Each of a robot's two shoulders hangs from an aluminium deck in a housing that holds the arm's bearings and servo. Two are needed.

Origin: on the shaft, at the arm's inner face; z outward, y down.

- Bearing seat: a metal ring, 36 mm outside, from z −16 to −38.2.
- Servo: tab face at z −46.6, case 20 × 40.5 mm and 8 mm high beyond the tabs, its middle at y 10. Tab holes at x ±5, y −14 and 34. The ring centres the servo, so its case must float 0.5 mm until it is fixed.
- Retaining plate: on z −16, holes at x ±20, y ±20.
- Deck: underside 34 mm above the origin, leaning 1.6°, farther from the shaft inboard. Four 3.4 mm holes, 22 mm apart across and 16 mm along the shaft, centred at z −31.3.
- A cable needs tying down near y 42.

A tug at the hand brings 9.2 N m, about the shaft or across it.

For two hidden blocks I choose filament-printed PETG. The metal ring supplies the precision, so the print needs only a 36.3 mm pocket, 22.2 mm deep, with 0.15 mm of bond all round.

The body runs from z −46.6 to −16. A 42.3 mm barrel surrounds the pocket, and diagonal webs join it to four columns under the retaining plate's holes. Two blocks above, 11 mm apart, are cut off at the deck's 1.6° lean, so the joint closes flat.

The servo's window is 0.6 mm larger than its case on every side, which lets the ring's pilot centre it first. It is then fixed with 2.9 mm tapping screws in 2.3 mm holes.

Plate and deck screws go into M3 heat-set inserts. With the arm hanging, a sideways tug has a lever of 264 mm to the deck instead of 230, so the hand's 9.2 N m grows to 10.6. Over the closer 16 mm spacing, on two screws, that pulls about 330 N on each; that joint should be tested. A slotted lug at y 39 to 45 takes the cable tie.

CAD program (CadQuery, mm):

```python
"""Shoulder housing."""

import cadquery as cq

BEARING_W = 7
SEAT_WALL = 2
SEAT_BOND = 0.15
PAIR_W = 2 * BEARING_W  # neck and shoulders each run in two bearings side by side, which keep tilt off the servo's shaft
M3_INSERT = 4.0
PILOT_29 = 2.3
SERVO_W = 20
SERVO_L = 40.5
SERVO_MID = 10
SERVO_TOP = 8
HORN_TOP = 16
SERVO_FLOAT = 0.6
HORN_FLOAT = 0.6  # a disc horn is screwed to its hub and slides on the spline, so that the bearing takes all end load
DECK_Z = 315
SHOULDER_Z = 281
SHOULDER_TILT = 1.6
SHOULDER_BEARING = (20, 32)
HOUSING_FACE = -16
SHOULDER_HORN = HOUSING_FACE - PAIR_W
HOUSING_BACK = SHOULDER_HORN - HORN_TOP - HORN_FLOAT
SHOULDER_SEAT_H = HOUSING_FACE - (HOUSING_BACK + SERVO_TOP + 0.4)  # the seat is a cup, whose floor reaches down round the servo's boss
HOUSING_TAIL, TIE_LUG = 39, (9, 6, 4)  # the cable is tied to a lug under the servo
HOUSING_TOP = cq.Plane(
    cq.Location((0, 0, 0), (1, 0, 0), -SHOULDER_TILT)
    * cq.Plane(
        origin=(0, SHOULDER_Z - DECK_Z, (HOUSING_FACE + HOUSING_BACK) / 2 - 1),
        xDir=(0, 0, 1),
        normal=(0, -1, 0),
    ).location
)


def level(z, y=0):
    """A horizontal workplane at a height, centred on the given y."""
    return cq.Workplane("XY", origin=(0, y, z))


back, pocket, (wide, long, thick) = HOUSING_BACK, SHOULDER_BEARING[1] + 2 * (SEAT_WALL + SEAT_BOND), TIE_LUG
height = HOUSING_FACE - back
upright = (True, True, False)
forward = (True, False, False)

# body, with ribs out to the retainer's screw bosses
housing = level(back).circle(pocket / 2 + 3).extrude(height)
for angle in (45, -45):
    rib = level(back).box(56, 4, height, centered=upright)
    housing = housing.union(rib.rotate((0, 0, 0), (0, 0, 1), angle))
housing = (
    housing
    .union(level(back).rect(40, 40, forConstruction=True).vertices().circle(4.5).extrude(height))
    .union(level(back, -40).box(32, 40, height, centered=forward))
)

# servo plate and tie lug
housing = (
    housing
    .union(level(back).box(28, HOUSING_TAIL, SERVO_TOP + 1, centered=forward).edges("|Z").fillet(3))
    .union(level(back, HOUSING_TAIL - 2).box(wide, long + 2, thick, centered=forward).edges("|Z").fillet(1.5))
    .cut(level(back, HOUSING_TAIL + 1).box(4, 2, thick, centered=forward))  # for a 2.5 cable tie
)

# tilted top, with a channel down its middle
housing = (
    housing
    .cut(cq.Workplane(HOUSING_TOP).rect(80, 80).extrude(20))
    .cut(level(back, -40).box(11, 40 - pocket / 2 - 3, height, centered=forward))
)

# servo window
housing = housing.cut(
    level(back, SERVO_MID).box(
        SERVO_W + 2 * SERVO_FLOAT, SERVO_L + 2 * SERVO_FLOAT, SERVO_TOP + 1, centered=upright
    )
)

# bearing seat, with a chamfer at its mouth
seat = (
    cq.Workplane("XZ")
    .polyline([
        (0, HOUSING_FACE - SHOULDER_SEAT_H),
        (pocket / 2, HOUSING_FACE - SHOULDER_SEAT_H),
        (pocket / 2, HOUSING_FACE - 0.5),
        (pocket / 2 + 0.5, HOUSING_FACE),
        (0, HOUSING_FACE),
    ])
    .close()
    .revolve(360, (0, 0, 0), (0, 1, 0))
)
housing = housing.cut(seat)

# screw holes for the servo, the retainer and the top
servo_holes = (
    level(back, SERVO_MID)
    .rect(10, 48, forConstruction=True).vertices()
    .circle(PILOT_29 / 2).extrude(SERVO_TOP + 1)
)
retainer_holes = (
    level(HOUSING_FACE + 1)
    .rect(40, 40, forConstruction=True).vertices()
    .circle(M3_INSERT / 2).extrude(-7.5)
)
top_holes = (
    cq.Workplane(HOUSING_TOP).workplane(offset=1)
    .rect(16, 22, forConstruction=True).vertices()
    .circle(M3_INSERT / 2).extrude(-7.5)
)
housing = housing.cut(servo_holes).cut(retainer_holes).cut(top_holes)

result = housing
```
